Copper contact leaves soften in service, so something else must keep them pressed on a 4 mm switch blade: 75 N from each of these parts, for years, in warm air. Heights are from the contact's foot and distances from the blade's middle plane. The part pushes inward in coned dimples, 4 mm wide, at 45 mm height on the leaves' outer faces, 4.5 mm out. It must pass beneath the blade, whose lower edge is at 32 mm, through eyes of 3.2 mm that lie 8.2 mm out at 22.5 mm height. Screw ends below reach up to 14.3 mm. It is fitted by hand, by threading it through the eyes; 18,000 are used in a year.

A single open ring of round wire can push on both leaves, pass through both eyes and need no other support. A circle through the dimples and the eyes has a mean radius of 13 mm. Fitted, its ends stand 8.4 mm apart, and its underside clears the screw ends by about 4 mm.

The wire is 2.5 mm spring steel. At the bottom of the ring 75 N acts on an arm of 25.3 mm: 1,900 Nmm over 1.53 mm³ gives 1,240 MPa, a little more on the inside of the curve. With 2 mm wire the same force would give 2,400 MPa, which spring wire can't hold; 2.5 mm still passes the 3.2 mm eye.

The ring is coiled tighter than it sits, so that fitting opens it by roughly 4 mm and loads it. The square-cut ends sink into the dimples and need no hooks.

The model, in build123d:

```python
"""Jaw ring spring, as fitted. It lies flat, with its centre at the origin and its gap toward +y.

In the contact +y points up, and the origin is 32.7 mm above the foot's underside.
"""

from math import acos, degrees
from build123d import *

LEAF_T = 2.5
BLADE_T = 4
LEAF_X, FOOT_Z, JAW_FLARE_Z = (BLADE_T + LEAF_T) / 2, LEAF_T / 2, 50
JAW_LINE = [(15.75, FOOT_Z), (15.75, 11), (LEAF_X, 30), (LEAF_X, JAW_FLARE_Z), (5.5, 63.5)]
RING_WIRE = 2.5
RING_SINK = 0.3
JAW_RING = 13
JAW_SEAT = (45, 22.5, 3.2)


def leaf_plane(line, z):
    """The middle plane of a contact's leaf at height z: x up the leaf, z outward."""
    (x0, z0), (x1, z1) = next((a, b) for a, b in zip(line, line[1:]) if a[1] <= z < b[1])
    return Plane((x0 + (x1 - x0) * (z - z0) / (z1 - z0), 0, z), x_dir=(x1 - x0, 0, z1 - z0), z_dir=(z1 - z0, 0, x0 - x1))


def ring_end(line, seat):
    """Where a ring's end lies in its dimple, from the contact's middle."""
    return leaf_plane(line, seat[0]).origin.X + LEAF_T / 2 - RING_SINK


def ring_gap(radius, line, seat):
    """Half the angle that a fitted ring stands open."""
    return 90 - degrees(acos(ring_end(line, seat) / radius))


radius = JAW_RING
line = JAW_LINE
seat = JAW_SEAT

gap = ring_gap(radius, line, seat)
with BuildPart() as ring:
    with BuildSketch(Plane.XZ.rotated((0, 0, 90 + gap))):
        with Locations((radius, 0)):
            Circle(RING_WIRE / 2)
    revolve(axis=Axis.Z, revolution_arc=360 - 2 * gap)

result = ring.part
```
